Belt drives on both sides of a robot's forearm must be covered. One design has to fit either side.

Datum: the wrist's tilt axis at x = 0, x pointing to the tool, z across; heights from the forearm's side face.

- M3 threads at x = −159, z = ±25 and at x = −48, z = ±29.
- The forearm ends in a round nose of about 35 mm radius, centred at x = 6.
- Pulleys 20 mm across reach a height of 14.5 mm, at x = 0 and at x = −86 on one side or −130 on the other.
- A motor plate, 42 × 61 mm (61 across), sits round each motor axis; its screw heads reach 6 mm.
- Pulleys turn at up to 4,050 rpm; neither they nor the belts may touch the cover.
- Indoors, removable, 2,000 a year.

Making the cover symmetric about its long axis lets one mould serve both sides. It is long enough for the farther motor, and the nearer one fits inside the same outline. ABS V0 is moulded in colour at 2.5 mm wall, and 2.1 mm round the screw notches.

The height is 18 mm, so 15.5 mm is free inside and the pulleys clear by 1 mm. The front is a half-circle of 34.5 mm radius about x = 6, following the nose. The rear ends at x = −172, behind the last screws.

The sides lean 4° for release, and the top edge is rounded at 13 mm so the forearm has no sharp shoulder to catch on. The four screws sit low, in notches that open to the side. Their 2.5 mm floors lie on the forearm, so short M3 screws hold the cover without tall posts near the belts.

The part in FreeCAD (millimetres):

```python
"""Side cover. Its rim lies on the forearm's side face at Z = 0, and heights run along Z; X is the brief's x, and Y is the brief's z."""

import math
import FreeCAD as App
import Part
from FreeCAD import Vector

CLEARANCE = {2: 2.4, 2.5: 2.9, 3: 3.4, 4: 4.5, 5: 5.5, 6: 6.6, 8: 9, 10: 11, 12: 12.3}
SHELL = 2.5
NOTCH = 7.5
FORK_TIP = 6
SIDE_COVER_REAR, SIDE_COVER_R, SIDE_COVER_H, SIDE_COVER_SCREWS = -172, 34.5, 18, [(x, s * z) for x, z in ((-159, 25), (-48, 29)) for s in (-1, 1)]
J5_MOTOR_X = -86


def arc(x, y, z, radius, start, sweep):
    points = []
    for angle in (start, start + sweep / 2, start + sweep):
        a = math.radians(angle)
        points.append(Vector(x + radius * math.cos(a), y + radius * math.sin(a), z))
    return Part.Arc(*points).toShape()


def line(x1, y1, x2, y2, z):
    return Part.makeLine(Vector(x1, y1, z), Vector(x2, y2, z))


def slot_wire(r, z):
    return Part.Wire([
        arc(0, 0, z, r, 90, 180),
        line(0, -r, 30, -r, z),
        arc(30, 0, z, r, -90, 180),
        line(30, r, 0, r, z),
    ])


def screw_notches(spots, headings, margin, floor, height):
    """Notches that open to the side, with a screw at the inner end of each."""
    r = NOTCH / 2 + margin
    top_r = r + height * math.tan(math.radians(1.5))
    notches = []
    for spot, heading in zip(spots, headings):
        notch = Part.makeLoft([slot_wire(r, 0), slot_wire(top_r, height)], True, True)
        notch.Placement = App.Placement(Vector(*spot, floor), App.Rotation(Vector(0, 0, 1), heading))
        notches.append(notch)
    return notches


def moulded_shell(outside, inside, spots, headings, height):
    room = inside
    for notch in screw_notches(spots, headings, SHELL - 0.5, -2, height):
        room = room.cut(notch)
    shell = outside
    for notch in screw_notches(spots, headings, 0, SHELL, height):
        shell = shell.cut(notch)
    shell = shell.cut(room)
    for spot in spots:
        shell = shell.cut(Part.makeCylinder(CLEARANCE[3] / 2, SHELL, Vector(*spot, 0)))
    return shell.removeSplitter()


def side_cover_outline(inset, z):
    r, rear, corner = SIDE_COVER_R - inset, SIDE_COVER_REAR + inset, 22 - inset
    return Part.Wire([
        arc(FORK_TIP, 0, z, r, -90, 180),
        line(FORK_TIP, r, rear + corner, r, z),
        arc(rear + corner, r - corner, z, corner, 90, 90),
        line(rear, r - corner, rear, corner - r, z),
        arc(rear + corner, corner - r, z, corner, 180, 90),
        line(rear + corner, -r, FORK_TIP, -r, z),
    ])


def side_cover_body(wall):
    height = SIDE_COVER_H - wall
    draft = height * math.tan(math.radians(4))
    body = Part.makeLoft([side_cover_outline(wall, 0), side_cover_outline(wall + draft, height)], True, True)
    top_edges = [e for e in body.Edges if e.CenterOfMass.z > height - 0.01]
    return body.makeFillet(13 - wall, top_edges)


headings = [math.copysign(90 if x > J5_MOTOR_X else 120, z) for x, z in SIDE_COVER_SCREWS]

result = moulded_shell(side_cover_body(0), side_cover_body(SHELL), SIDE_COVER_SCREWS, headings, SIDE_COVER_H + 4)
Part.show(result)
```
